Please design the upright front tube of a lifting walker's welded steel side frame. Heights are from the floor.

- Top: a sleeve of 25.2 mm bore starts at 753. Above it a 28 mm cross boss has its axis at 795.
- A 26.9 mm side rail meets the post from behind at 450. 25 mm cross members meet its inner side at 530 and 705.
- Foot: it slides in a leg tube of 25.6 mm bore, whose top is at 320 and which moves 50 mm either way. A rivet crosses that tube at 145, or at 195 with the tube pushed fully up.
- A spring button, 8 mm in diameter and made for a 22 mm bore, points rearward at 240 and sets the height.

A link pulls the boss upward with up to 1,400 N, 25 mm inboard of the post. The castor pushes up with 750 N. The walker is used indoors and wiped wet. Every 100 g counts. We need 100 a year.

The bending is worst where the rail and lower cross member join, so the wall should be thick there and thin elsewhere. I start from 25 × 3 mm S355 tube, which welds without losing the strength we need. It rusts when wiped wet, so the frame is painted once it is welded.

It is sawn to run from 215 to 777. That leaves 4 mm under the boss and keeps the foot clear of the rivet with the leg tube fully up. With the tube fully down, 55 mm still sits in it.

Drilling from both ends removes what isn't needed: 22 mm for 200 mm from the foot, 21.5 mm for 225 mm from the top. The full wall stays from 416 to 551, across both lower joints. Its section modulus is about 1,020 mm³, against 695 mm³ above. This saves about 0.29 kg a post.

The foot's bore also suits the button. Its 8 mm hole goes through the rear wall only, and 750 N on 8 × 1.5 mm is 63 MPa.

The part in build123d (millimetres):

```python
"""Front post."""

import math
from build123d import *

SIDES = (-1, 1)  # the way out of the tube along z: down at the foot, then up at the top
TUBE_D = 25
POST_WALL = 3
POST_BORES = ((22, 200), (21.5, 225))
WHEELBASE = 640
POST_FOOT = 215
HEAD_TUBE_END = 18
BUTTON_HOLE_D = 8
FRONT_BUTTON_WAY = -1
FRONT_BUTTON_Z = 240
B = (WHEELBASE, 795)
POST_TOP = B[1] - HEAD_TUBE_END


def at(point, z_dir, x_dir=None):
    return Location(Plane(origin=point, z_dir=z_dir, x_dir=x_dir))


def half_section(points):
    """The sketch (radius, z) of a turned shape."""
    with BuildSketch(Plane.XZ) as sketch:
        with BuildLine():
            Polyline(*points, close=True)
        make_face()
    return sketch.sketch


def turned(points):
    with BuildPart() as part:
        revolve(half_section(points), Axis.Z)
    return part.part


def rod(d, start, end):
    way = Vector(end) - Vector(start)
    return Solid.make_cylinder(d / 2, way.length, Plane(origin=start, z_dir=way))


def drill_point(d):
    return d / 2 / math.tan(math.radians(59))


def drilled(d, depth):
    """The room of a blind hole, from z = 0 down, with the drill's point."""
    return turned([(0, 0), (d / 2, 0), (d / 2, -depth), (0, -depth - drill_point(d))])


def tube(d, wall, z0, z1):
    with BuildPart() as part:
        with BuildSketch(Plane.XY.offset(z0)):
            Circle(d / 2)
            Circle(d / 2 - wall, mode=Mode.SUBTRACT)
        extrude(amount=z1 - z0)
    return part.part


def button_hole(z, way):
    """Through one wall of an upright tube."""
    return rod(BUTTON_HOLE_D, (0, 0, z), (way * TUBE_D, 0, z))


with BuildPart() as part:
    add(tube(TUBE_D, POST_WALL, POST_FOOT, POST_TOP))
    for end, out, bore in zip((POST_FOOT, POST_TOP), SIDES, POST_BORES):
        add(at((0, 0, end), (0, 0, out)) * drilled(*bore), mode=Mode.SUBTRACT)
    add(button_hole(FRONT_BUTTON_Z, FRONT_BUTTON_WAY), mode=Mode.SUBTRACT)

result = part.part
```
